- Plain bearing for a grapple jaw's pivot pin, two for each jaw, 1,200 a year.
- Pressed into a steel boss with a 50 mm H7 bore, 62 mm long. A 4 mm dust seal goes in at each end of the same bore.
- The pin is 39.88 mm across, hardened and ground, and should run with 0.1 to 0.2 mm of play.
- Grease comes out of the pin through a cross hole at the middle of the bush.
- The jaw rocks slowly through 70 degrees.
- Radial load: about 50 kN in an even grip, and up to 125 kN when one jaw takes all the force.
- Mud and grit outside; greased by hand.

Slow rocking under high load, with hand greasing, suits phosphor bronze on a hardened pin. It is turned from bronze tube.

Two seals take 8 mm of the 62 mm bore, so the bush is 53 mm long and leaves 1 mm to spare. A groove 5 mm wide and 1.5 mm deep runs round the bore at mid-length, where the pin's hole feeds it, so grease spreads all round at any jaw angle. With the groove and end chamfers taken off, 47 mm bears. That gives 50,000/(40 × 47) = 27 MPa in an even grip and 66 MPa in the rare worst case.

The outside is 50.08 mm, for a press fit. Pressing closes the bore, so it is turned to 40.08 mm and ends near 40.00 mm, which gives 0.12 mm of play. The 0.5 mm chamfers lead the bush into its boss and the pin into the bush.

CAD program (CadQuery, mm):

```python
"""Pivot bush."""

import cadquery as cq

CHAMFER = 1
PIVOT_D = 40
BUSH_D = 50
BUSH_L = 53
BUSH_GRIP = 0.08
BUSH_GROOVE = (5, 1.5)
seat = BUSH_D
pin = PIVOT_D
length = BUSH_L
grip = BUSH_GRIP
groove = BUSH_GROOVE

inside = pin + grip
result = (
    cq.Workplane("XY")
    .cylinder(length, (seat + grip) / 2)
    .faces(">Z")
    .workplane()
    .hole(inside)
    .edges("%CIRCLE")
    .chamfer(CHAMFER / 2)
    .cut(cq.Workplane("XY").cylinder(groove[0], inside / 2 + groove[1]))
)
```
